When a robot vacuum stops or its bin is carried to the waste, dirt must not fall back down the inlet pipe, so we need a valve on top of that pipe that the air itself opens. The pipe's mouth is 61.5 x 10.5 mm inside with 1.6 mm plastic walls, its long sides across the robot, and there is 23 mm of free height above it. The fan moves 5 l/s with about 0.6 kPa, of which the valve may use no more than a quarter; hair and crumbs pass through, owners rinse the bin with it in place, and we build 100,000 a year.

A pin hinge would collect hair, so the valve is one piece of silicone that bends. It stays soft when wet and springs back by itself.

The leaf is 0.8 mm thick and 64.8 mm wide, enough to reach over the pipe's walls all round. It doesn't bend itself: along its front runs an upright fold, 4 mm high, with walls of only 0.5 mm. Bending stiffness goes with the cube of thickness, so per length the fold is (0.8 / 0.5)³ = 4 times softer than the leaf, and its height gives it length to bend over. I estimate 0.15 kPa for 60 degrees of opening, just the quarter allowed, and it has to be tested.

Where the fold crosses the pipe's side walls, an open end would leave a hole of 1.2 x 3.5 mm that fine dirt can fall through. So a plug of silicone, 1 mm thick, fills each end and rests on the side wall. Joined all round, it would tie the fold's walls together, and there is no pressure to spare. After moulding, a blade bent like a hook is therefore pushed in from each end and cuts the plug free, except at the foot of the fold's front wall. At rest the cut is shut; as the leaf opens, the fold's roof and rear wall move away from the plug. The plugs hold 1.2 of the 6.9 mm of wall that bend, over 2 of the 64.8 mm of width, so they stiffen the fold by less than 1%. Wet silicone clings, so the test must also show that the cuts part and shut again when wet.

Two rails, 4 mm deep, grip the pipe's front wall. The channel between them is about 1.35 mm wide on a 1.6 mm wall, so it holds by its own squeeze and can be pulled off for washing.

The part in build123d (millimetres):

```python
"""Flap. Its channel grips the standpipe's front wall; the air lifts the leaf.

It is drawn upside down, in its place in the robot: up is -z, the front is -y, and the pipe's top is at z = 30.
"""

import math
from build123d import *

DRAFT = 1.0
SHUT_OFF = 3  # lean of the edges along which a mould's halves shut on each other
THIN = 1.6
MOUTH_X, MOUTH_Y = 31, (-34.5, -23.5)
BIN_FLOOR = 54.5
PIPE_TOP = 30
FLAP_T = 0.8
FOLD_T = 0.5
FOLD_GAP = 1.2
FOLD_H = 4
PLUG_T = 1  # plugs that shut the fold's ends, over the pipe's side walls
CUT = 0.05  # a knife's cut, made after moulding; it has no width of its own


def tan(angle):
    return math.tan(math.radians(angle))


def slab(x0, x1, y0, y1, corner=0.0):
    """A rectangle between its edges."""
    with BuildSketch() as sketch:
        with Locations(((x0 + x1) / 2, (y0 + y1) / 2)):
            RectangleRounded(abs(x1 - x0), abs(y1 - y0), corner) if corner else Rectangle(abs(x1 - x0), abs(y1 - y0))
    return sketch.sketch


def patch(at, length, width, corner=0.0):
    """A rectangle about its middle."""
    return slab(at[0] - length / 2, at[0] + length / 2, at[1] - width / 2, at[1] + width / 2, corner)


def pull(outline, z0, z1, draft=0.0, mode=Mode.ADD, plane=Plane.XY, places=((0, 0),), angles=(0,), blend=0.0):
    """Extrudes an outline from z0 to z1, at each place and angle; it narrows toward z1 by its draft, and blend rounds the edges there."""
    solid = extrude(outline, abs(z1 - z0), dir=(0, 0, 1), mode=Mode.PRIVATE).solid()
    if draft:
        solid = solid.draft(solid.faces().sort_by(Axis.Z)[1:-1], Plane.XY, draft)
    if blend:
        solid = solid.fillet(blend, solid.edges().group_by(Axis.Z)[-1])
    solid = solid if z1 > z0 else solid.mirror(Plane.XY)
    add([plane.location * Pos(*at, z0) * Rot(0, 0, angle) * solid for at in places for angle in angles], mode=mode)


FLAP_X = MOUTH_X + 1.4
FLAP_ROOT = MOUTH_Y[0] + 2 + FOLD_GAP / 2  # the middle of the fold


def flap_fold(grow=0.0):
    """The section of the room inside the fold, or of one that much larger."""
    half, top = FOLD_GAP / 2 + grow, PIPE_TOP - FOLD_H + FOLD_T + FOLD_GAP / 2
    with BuildSketch() as sketch:
        add(slab(FLAP_ROOT - half, FLAP_ROOT + half, top, PIPE_TOP))
        with Locations((FLAP_ROOT, top)):
            Circle(half)
    return sketch.sketch


def fold_bar(grow=0.0):
    """That section across the flap, with ends that lean so that they leave the mould."""
    with BuildPart() as bar:
        pull(flap_fold(grow), -FLAP_X, FLAP_X, plane=Plane.YZ)
        pull(patch((0, FLAP_ROOT), 2 * FLAP_X, 2 * FOLD_H), PIPE_TOP, PIPE_TOP - 2 * FOLD_H, SHUT_OFF, Mode.INTERSECT)
    return bar.part


def plug_cut():
    """The section of the cut that frees a plug from the fold, except at the foot of the front wall."""
    with BuildSketch() as sketch:
        add(flap_fold())
        add(flap_fold(-CUT), mode=Mode.SUBTRACT)
        add(slab(FLAP_ROOT - FOLD_GAP, FLAP_ROOT, PIPE_TOP - FOLD_H / 2, PIPE_TOP), mode=Mode.SUBTRACT)
    return sketch.sketch


lean = (BIN_FLOOR - PIPE_TOP) * tan(DRAFT)
outer, inner = MOUTH_Y[0] - THIN - 0.2 + lean, MOUTH_Y[0] - 0.2 + lean
with BuildPart() as flap:
    pull(slab(-FLAP_X, FLAP_X, outer - 1.2, MOUTH_Y[1] + 1.4, 1), PIPE_TOP, PIPE_TOP - FLAP_T, SHUT_OFF)
    add(fold_bar(FOLD_T))
    pull(flap_fold(), PLUG_T - FLAP_X, FLAP_X - PLUG_T, 0, Mode.SUBTRACT, Plane.YZ)
    pull(plug_cut(), -MOUTH_X - 2, MOUTH_X + 2, 0, Mode.SUBTRACT, Plane.YZ)
    pull(slab(-MOUTH_X + 2, MOUTH_X - 2, outer - 1.2, outer + 0.1), PIPE_TOP, PIPE_TOP + 4)
    pull(slab(-MOUTH_X + 2, MOUTH_X - 2, inner - 0.15, inner + 1.1), PIPE_TOP, PIPE_TOP + 4)

result = flap.part
```
